- One half of the screw closure on a spectacle lens ring: the screw passes through it and pulls it toward a threaded half, tightening the ring on the lens.
- Datum: the screw axis. The back of the ring's wire, where this half is soldered, is 1.4 mm to one side. The back of the spectacle front is 1.6 mm away, at right angles to that; this half must move past it without rubbing.
- Screw: M1.4 × 0.3, 4 mm long under a head 2 mm across.
- The threaded half is 2.5 mm long. It stands 0.4 mm away with a true lens, and touches at the end of travel.
- Pull in normal use: about 100 N.
- 6,000 a year; sweat, under paint.

The distances to the wire and the front nearly draw this block. A 2.8 mm square round the screw axis lies against the wire and leaves 0.2 mm to the front, enough to slide past it.

Its length follows from the screw. At 1.5 mm, the screw reaches 2.1 mm into the threaded half with a true lens, or 7 pitches. When the halves touch, the tip comes just level with the far face and doesn't stick out.

The hole is 1.5 mm, so the M1.4 thread passes freely. That leaves a ring of 1.4 mm² under the head, and 100 N presses on it with about 73 MPa. The wall beside the hole is 0.65 mm.

Nickel silver takes silver solder well. The block is sawn from drawn square section with 0.3 mm corners and drilled, so only the length and the hole are cut.

The part in CadQuery (millimetres):

```python
"""Plain block."""

import cadquery as cq

BLOCK_W = 2.8
BLOCK_R = 0.3
BLOCK_PLAIN_L = 1.5
CLEAR_D = 1.5
length = BLOCK_PLAIN_L
hole = CLEAR_D

result = (
    cq.Workplane("XY")
    .rect(BLOCK_W, BLOCK_W)
    .extrude(length)
    .edges("|Z")
    .fillet(BLOCK_R)
    .faces(">Z")
    .workplane()
    .hole(hole)
)
```
